This link between a small motor and a removable centrifuge rotor runs at 7,800 rpm, so it must be true. Heights are from the motor's face: the plain 2.3 mm shaft ends at 12 mm, with a 0.2 mm chamfer, a fixed boss round it is 2 mm high, and two screw heads, 5.5 mm from the axis, reach 4.6 mm. The rotor's conical socket narrows from 9.67 mm at 18.9 mm to 6 mm at 24.4 mm, where free space begins, and is drawn down by an M4 x 0.7 screw whose threaded end lies between 17.4 and 21.1 mm. A case opening 15 mm wide surrounds it at 8 to 14.5 mm, with 1.7 mm of sway. The motor's stall torque is about 48 N mm; 3,000 a year.

Any error between bore and cone becomes imbalance, so the bore, taper and thread are all cut in one chucking. Free-cutting brass makes that quick.

The 2.28 mm bore is pressed on the shaft, 0.02 mm tight over 8.6 mm of length, with no set screw to upset the balance. The piece is 21 mm long and starts 3.4 mm above the motor's face, clear of the boss. Its 10 mm body leaves about 2.4 mm to the case opening, more than the sway.

The taper runs from 10 to 6 mm over 6 mm. At 18.4 degrees to the axis it centres the rotor at any angle and does not jam. Above the thread a plain 4.5 mm guide, 3.5 mm deep, leads the screw in and ends where its threaded part needs to bite, which gives about 3 mm of engagement.

The model, in FreeCAD:

```python
"""Hub, taper up. Its lower end is at z = 0, which lies 3.4 mm above the motor's face."""

import FreeCAD as App
import Part
from FreeCAD import Vector

SCREW_D = 4
SHAFT_D = 2.3
HUB_D = 10
HUB_L = 21
HUB_BORE = SHAFT_D - 0.02
TAPER_D = 6
TAPER_L = 6
GUIDE_D, GUIDE_L, TAP_DRILL, TAP_HOLE_L, TAP_L = 4.5, 3.5, 3.3, 9.6, 8.2

hub = Part.makeCylinder(HUB_D / 2, HUB_L - TAPER_L)
taper = Part.makeCone(HUB_D / 2, TAPER_D / 2, TAPER_L, Vector(0, 0, HUB_L - TAPER_L))
hub = hub.fuse(taper)
for d, depth in ((GUIDE_D, GUIDE_L), (SCREW_D, TAP_L), (TAP_DRILL, TAP_HOLE_L), (HUB_BORE, HUB_L)):
    hub = hub.cut(Part.makeCylinder(d / 2, depth, Vector(0, 0, HUB_L - depth)))

result = hub.removeSplitter()
Part.show(result)
```
